Please design the middle of a brick-built toy quadcopter, the piece that ties its four arms together round the battery. Datum: its centre, underside at z = 0, x to the right, y to the rear.

- It fills one 4 mm brick layer. Studs are 4.85 mm across, 3 mm high, 8 mm apart.
- Each arm starts with a stud at (±28, ±16) and a second one 8 mm further out, at 60 degrees to the x axis. Arm plates press on from above and below.
- Roof tiles above and cross plates below press on at x = ±4 and ±12, y = ±16.
- A cell 44 mm (along x) by 23 mm drops through from above. A strap 20 mm wide and 1 mm thick runs down through the piece past each end of the cell.
- A hard landing puts 5 N upward on one arm, 28 mm from its first stud.
- The rear right and front left rotors turn anticlockwise, the others clockwise; the child must be able to read this here.

Mass matters. We need 100,000 a year, from moulds that open straight.

The cell has to pass through and the arms have to be tied, so the piece is a ring of rails one stud wide with a two-stud stub at each corner. The window is 48.2 x 24.2 mm. That leaves the cell 1.2 mm in width, and 2.1 mm at each end for the strap. A 0.3 mm chamfer leads the cell in.

I mould it in ABS, hollow from below with 1.2 mm walls, to save mass. Pins and wall ribs stand on a 4.8 mm circle, so a 4.85 mm stud grips by 0.05 mm. The sockets are 2.8 mm deep, with a recess 0.3 mm deeper over each stud place, because the studs are 3 mm high. The 26 studs on top are cored from beneath.

All of this pulls straight up or down, with 0.5 degrees of draft on the outer walls. The ring is long and thin to fill, so it has four gates, each in the top of a stud on the front and rear rails. One dot sunk in a stub means clockwise, two mean anticlockwise. They can be read until the upper arm plate goes on.

The part in build123d (millimetres):

```python
"""Centre frame."""

import functools
from math import atan2, cos, degrees, radians, sin
from build123d import *

PITCH = 8
PLATE_H = 4
PLAY = 0.2                      # between neighbouring plates
PLATE_W = PITCH - PLAY
WALL = 1                        # least wall
BRICK_WALL = 1.2
DRAFT = 0.5
EDGE = 0.15
SOCKET_D = 4.8                  # circle between ribs and pins
SOCKET_DEPTH = PLATE_H - BRICK_WALL
STUD_ROOM_D, STUD_ROOM_DEPTH = 4.7, 3.1 # recess over each stud place
STUD_D = SOCKET_D + 0.05        # grips on the ribs by 0.05; the tools hold studs and ribs to 0.01
STUD_H = 3
STUD_EDGE = 0.4
STUD_CORE_D = 2.6
STUD_ROOF = 1.2
PIN_D = PITCH - SOCKET_D
PIN_CORE_D = 1.2
GRIP_RIB_W = 1.2
GATE_DIMPLE_D, GATE_DIMPLE_DEPTH, GATE_PIP_D = 2.4, 0.2, 0.9
RAIL_X, RAIL_Y = 3.5 * PITCH, 2 * PITCH     # first stud of each arm
ARM_ANGLE = 60
STUB_STUDS = 2
CORNERS = {"front right": (1, -1), "rear right": (1, 1), "rear left": (-1, 1), "front left": (-1, -1)}
SPIN = {name: sx * sy for name, (sx, sy) in CORNERS.items()}     # 1: anticlockwise from above
LEAD_IN = 0.3
CW_DOTS, CCW_DOTS = 1, 2
DOT_D, DOT_H, DOT_PITCH = 0.8, 0.25, 2.4    # sunk in each stub, between its two studs
ON_BASE = (Align.CENTER, Align.CENTER, Align.MIN)


def row(count, centre=0):
    return [(centre + (k - (count - 1) / 2) * PITCH, 0) for k in range(count)]


def between(places):
    return [((a[0] + b[0]) / 2, (a[1] + b[1]) / 2) for a, b in zip(places, places[1:])]


@functools.cache
def stud():
    with BuildPart() as part:
        Cylinder(STUD_D / 2, STUD_H, align=ON_BASE)
        fillet(part.edges().sort_by(Axis.Z)[-1], STUD_EDGE)
    return part.part


@functools.cache
def stud_core():
    """The hollow under a stud, from the underside of the wall that carries it."""
    with BuildPart() as part:
        with BuildSketch(Plane.XY.offset(-BRICK_WALL)):
            Circle(STUD_CORE_D / 2)
        extrude(amount=BRICK_WALL + STUD_H - STUD_ROOF, taper=2 * DRAFT)
    return part.part


@functools.cache
def gate_dimple():
    """The ring sunk round the gate's pip in the top of a stud."""
    with BuildPart() as part:
        with BuildSketch(Plane.XZ):
            with Locations(((GATE_DIMPLE_D + GATE_PIP_D) / 4, STUD_H)):
                Trapezoid((GATE_DIMPLE_D - GATE_PIP_D) / 2, GATE_DIMPLE_DEPTH, 60, rotation=180, align=(Align.CENTER, Align.MIN))
        revolve(axis=Axis.Z)
    return part.part


def grips(pins, ribs):
    """Hollow pins between the stud places, and ribs (x, y, bearing) on the walls beside them."""
    with BuildSketch() as sketch:
        with Locations(pins):
            Circle(PIN_D / 2)
            Circle(PIN_CORE_D / 2, mode=Mode.SUBTRACT)
        with Locations([Location((x, y), bearing) * Pos(SOCKET_D / 2, 0) for x, y, bearing in ribs]):
            Rectangle(WALL, GRIP_RIB_W, align=(Align.MIN, Align.CENTER))
    return sketch.sketch


def stud_rooms(places):
    with BuildPart() as part:
        with Locations([(*p, SOCKET_DEPTH) for p in places]):
            Cone(STUD_ROOM_D / 2, STUD_ROOM_D / 2 - EDGE, STUD_ROOM_DEPTH - SOCKET_DEPTH, align=ON_BASE)
    return part.part


def bearing_of(corner):
    return degrees(atan2(corner[1] * sin(radians(ARM_ANGLE)), corner[0] * cos(radians(ARM_ANGLE))))


def on_arm(corner, along, z=0):
    """A place on an arm's centre line, with x pointing outward."""
    return Location((corner[0] * RAIL_X, corner[1] * RAIL_Y, z), (0, 0, bearing_of(corner))) * Pos(along, 0, 0)


def frame_outline(inset):
    """The ring of rails with its four stubs, drawn in by inset."""
    width = PLATE_W - 2 * inset
    with BuildSketch() as sketch:
        with Locations((0, -RAIL_Y), (0, RAIL_Y)):
            Rectangle(2 * RAIL_X, width)
        with Locations((-RAIL_X, 0), (RAIL_X, 0)):
            Rectangle(width, 2 * RAIL_Y)
        with Locations([on_arm(corner, 0) for corner in CORNERS.values()]):
            Rectangle((STUB_STUDS - 1) * PITCH + width / 2, width, align=(Align.MIN, Align.CENTER))
    return sketch.sketch


END_RAILS = [[(x, side * RAIL_Y) for x, _ in row(round(2 * RAIL_X / PITCH) + 1)] for side in (-1, 1)]
SIDE_RAILS = [[(side * RAIL_X, y) for y, _ in row(round(2 * RAIL_Y / PITCH) + 1)] for side in (-1, 1)]
STUBS = [[tuple(on_arm(corner, k * PITCH).position)[:2] for k in range(STUB_STUDS)] for corner in CORNERS.values()]
FRAME_STUDS = [p for rail in END_RAILS + SIDE_RAILS for p in rail[1:-1]] + [p for stub in STUBS for p in stub]
FRAME_GATES = [rail[k] for rail in END_RAILS for k in (1, -2)]

pins = [p for places in END_RAILS + SIDE_RAILS + STUBS for p in between(places)]
ribs = [(*p, side) for rail in END_RAILS for p in rail[1:-1] for side in (90, -90)]
ribs += [(*p, side) for rail in SIDE_RAILS for p in rail[1:-1] for side in (0, 180)]
ribs += [(*stub[-1], bearing_of(corner) + side) for stub, corner in zip(STUBS, CORNERS.values()) for side in (-90, 0, 90)]
with BuildPart() as part:
    extrude(frame_outline(0), amount=PLATE_H)
    draft(part.faces().filter_by(Plane.XY, reverse=True), Plane.XY, DRAFT)
    # the window leads the cell in
    chamfer(part.faces().sort_by(Axis.Z)[-1].inner_wires()[0].edges(), LEAD_IN)
    extrude(frame_outline(BRICK_WALL), amount=SOCKET_DEPTH, mode=Mode.SUBTRACT)
    extrude(grips(pins, ribs), amount=SOCKET_DEPTH)
    add(stud_rooms(FRAME_STUDS), mode=Mode.SUBTRACT)
    with Locations([(*p, PLATE_H) for p in FRAME_STUDS]):
        add(stud())
        add(stud_core(), mode=Mode.SUBTRACT)
    with Locations([(*p, PLATE_H) for p in FRAME_GATES]):
        add(gate_dimple(), mode=Mode.SUBTRACT)
    # each stub shows the hand of its motor and propeller
    for name, corner in CORNERS.items():
        with Locations(on_arm(corner, PITCH / 2, PLATE_H - DOT_H)):
            with GridLocations(0, DOT_PITCH, 1, CCW_DOTS if SPIN[name] > 0 else CW_DOTS):
                Cone(DOT_D / 2, DOT_D / 2 + DOT_H, DOT_H, align=ON_BASE, mode=Mode.SUBTRACT)

result = part.part
```
